- Carries a servo motor's rotor and drives a gear's wave generator: 3.1 N m peak, 3,000 rpm, both directions.
- Datum: the motor's mounting face, minus to the front. Neighbours in order:
  - gear hub, bore 14 mm, from −30 to −10, with a 5 × 5 × 16 mm key centred at −19.5
  - seal sleeve, bore 15 mm, from −10 to 3
  - front bearing, bore 15 mm, from 3 to 14
  - rotor core, bore 16 mm, from 23.5 to 58.5, bonded
  - rear bearing, bore 10 mm, from 61 to 69
  - magnet holder, bore 6 mm, from 69.2, 2.7 mm deep
- An M5 × 20 screw of class 12.9, on an end washer 20 mm wide and 4 mm thick from −34 to −30, pulls hub, sleeve and front bearing together with 10.7 kN. Its tip reaches −14.
- 3,000 a year; dry inside the motor, greased in front.

The diameters step down from a 20 mm collar toward both ends, so every neighbour slides on from its own side. The collar, from 14 to 23.5 mm, stops the front bearing on one face and the rotor on the other.

The screw must clamp the stack and not the shaft. The 14 mm journal therefore ends at −29.5, 0.5 mm inside the hub, and the 15 mm seat begins 0.5 mm inside the sleeve.

A 5.5 mm clearance hole, 8 mm deep, comes before the M5 thread. The screw engages over 7.5 mm and has 12.5 mm to stretch, which keeps its preload. Under the 3 mm deep keyway 1.25 mm of metal remains. That is enough: a tube of that wall alone, 8 mm outside, would carry 3.1 N m at 40 MPa in shear, and C45 yields at about 175 MPa. At the surface 3.1 N m is 440 N, about 16 MPa on the keyway's flank.

C45 bar is turned from both ends. After the keyway is milled, all seats but the tail are ground in one holding, because the rotor has to run true between its bearings. Only centres leave all of them free for the wheel, so the shaft has a 60° centre at each end, 7 mm wide in the mouth of the clearance hole and 3.35 mm wide in the tail. The front one is 1.3 mm deep and ends 0.7 mm short of the keyway.

A wheel can't cut a sharp inner corner. Each ground seat therefore has a turned groove 1 mm wide and 0.2 mm deep against its shoulder, at −9.5, 14, 23.5 and 61 mm. The groove at −9.5 leaves 125 mm² around the thread, which the screw's 10.7 kN pulls at 85 MPa. The tail is 2.5 mm long and close to its centre, which leaves a wheel little room. It stays as turned, in one chucking with that centre, and the magnet holder is glued on with 0.04 mm of play.

The model, in CadQuery:

```python
"""Rotor shaft."""

import math
import cadquery as cq

LEAD, EDGE, ROOT = 0.5, 0.3, 0.5  # lead-in chamfer, edge break, radius in a shoulder
BOND = 0.04
SNUG = 0.02
SEAT_FIT = 0.01
PITCH = {2.5: 0.45, 3: 0.5, 4: 0.7, 5: 0.8, 6: 1, 8: 1.25}
TAP_DRILL = {2.5: 2.05, 3: 2.5, 4: 3.3, 5: 4.2, 6: 5, 8: 6.8}
CLEAR = {2.5: 2.9, 3: 3.4, 4: 4.5, 5: 5.5, 6: 6.6, 8: 9}
POINT, RUN_OUT = 140, 2  # drill point; pitches of drilled hole under a thread
FRONT_T = 6
HOUSING_L = 60
STACK_L = 35
STACK_AT = 17.5
FRONT_BEARING, REAR_BEARING = (15, 35, 11), (10, 26, 8)  # 6202 and 6000
FRONT_BEARING_AT = 3
REAR_BEARING_AT = -5
SHAFT_D, SHAFT_OUT, SHAFT_STEP, SHAFT_THREAD = 14, 29.5, 9.5, 11.5
SHAFT_RELIEF = 8  # the thread begins this deep, so the end screw stretches over two diameters and keeps its preload
COLLAR_D, ROTOR_SEAT, REAR_SHOULDER, TAIL_D, TAIL_AT, TAIL_L = 20, 16, 13, 6, 69.2, 2.5
KEY_W, KEY_L, KEY_AT, KEYWAY_DEPTH = 5, 16, -19.5, 3  # DIN 6885 A
GROOVE_W, GROOVE_H = 1, 0.2  # the grinding wheel runs out in them, against the shoulders
CENTRE_D, TAIL_CENTRE_D, TAIL_DRILL_D, TAIL_DRILL_L = 7, 3.35, 1.6, 3  # the centres that hold the shaft for grinding
Z_STACK = FRONT_T + STACK_AT
Z_REAR = FRONT_T + HOUSING_L
Z_REAR_BEARING = Z_REAR + REAR_BEARING_AT


def tan(degrees):
    return math.tan(math.radians(degrees))


def groove(d, shoulder, side):
    """Corners of the groove in a ground seat, against its shoulder; side is 1 for a seat behind the shoulder, -1 for one before it."""
    floor, end = d / 2 - GROOVE_H, shoulder + side * GROOVE_W
    return [(floor, shoulder), (floor, end), (d / 2, end)][::side]


def turned(points):
    """A round piece about the z axis, from its half section (r, z)."""
    return cq.Workplane("XZ").polyline(points).close().revolve(360, (0, 0, 0), (0, 1, 0))


FRONT_SEAT_END = FRONT_BEARING_AT + FRONT_BEARING[2]
Z_STACK_END = Z_STACK + STACK_L
Z_END = TAIL_AT + TAIL_L
front_d, front_seat_d = SHAFT_D - SNUG, FRONT_BEARING[0] + SEAT_FIT
rotor_d, rear_seat_d, tail_d = ROTOR_SEAT - BOND, REAR_BEARING[0] + SEAT_FIT, TAIL_D - BOND

SHAFT_OUTSIDE = [
    (front_d / 2 - LEAD, -SHAFT_OUT),
    (front_d / 2, -SHAFT_OUT + LEAD),
    *groove(front_d, -SHAFT_STEP, -1),
    (front_seat_d / 2 - 0.2, -SHAFT_STEP),
    (front_seat_d / 2, -SHAFT_STEP + 0.2),
    *groove(front_seat_d, FRONT_SEAT_END, -1),
    (COLLAR_D / 2 - EDGE, FRONT_SEAT_END),
    (COLLAR_D / 2, FRONT_SEAT_END + EDGE),
    (COLLAR_D / 2, Z_STACK - EDGE),
    (COLLAR_D / 2 - EDGE, Z_STACK),
    *groove(rotor_d, Z_STACK, 1),
    (rotor_d / 2, Z_STACK_END - LEAD),
    (rotor_d / 2 - LEAD, Z_STACK_END),
    (REAR_SHOULDER / 2, Z_STACK_END),
    (REAR_SHOULDER / 2, Z_REAR_BEARING - EDGE),
    (REAR_SHOULDER / 2 - EDGE, Z_REAR_BEARING),
    *groove(rear_seat_d, Z_REAR_BEARING, 1),
    (rear_seat_d / 2, TAIL_AT - EDGE),
    (rear_seat_d / 2 - EDGE, TAIL_AT),
    (tail_d / 2, TAIL_AT),
    (tail_d / 2, Z_END - EDGE),
    (tail_d / 2 - EDGE, Z_END),
]

shaft = turned([(0, -SHAFT_OUT), *SHAFT_OUTSIDE, (0, Z_END)])

# radius in the shoulder behind the rotor
reach = REAR_SHOULDER / 2 + 0.2
shaft = shaft.edges(
    cq.selectors.BoxSelector(
        (-reach, -reach, Z_STACK_END - 0.1), (reach, reach, Z_STACK_END + 0.1), boundingbox=True
    )
).fillet(ROOT)

# front end: 60° centre, relief, thread and its drilled run-out
relief, thread, core = CLEAR[5] / 2, 5 / 2, TAP_DRILL[5] / 2
thread_end = SHAFT_RELIEF + SHAFT_THREAD
bottom = thread_end + RUN_OUT * PITCH[5]
front_bore = turned([
    (0, 0),
    (CENTRE_D / 2, 0),
    (relief, (CENTRE_D / 2 - relief) / tan(30)),
    (relief, SHAFT_RELIEF),
    (thread, SHAFT_RELIEF + (relief - thread) / tan(POINT / 2)),
    (thread, thread_end),
    (core, thread_end),
    (core, bottom),
    (0, bottom + core / tan(POINT / 2)),
]).translate((0, 0, -SHAFT_OUT))

# tail end: 60° centre and its drilled hole
tail_drill = TAIL_DRILL_D / 2
tail_bore = turned([
    (0, 0),
    (TAIL_CENTRE_D / 2, 0),
    (tail_drill, -(TAIL_CENTRE_D / 2 - tail_drill) / tan(30)),
    (tail_drill, -TAIL_DRILL_L),
    (0, -TAIL_DRILL_L - tail_drill / tan(POINT / 2)),
]).translate((0, 0, Z_END))

keyway = (
    cq.Workplane("XZ", origin=(0, SHAFT_D / 2, KEY_AT))
    .slot2D(KEY_L, KEY_W, 90)
    .extrude(KEYWAY_DEPTH)
)

result = shaft.cut(front_bore).cut(tail_bore).cut(keyway)
```
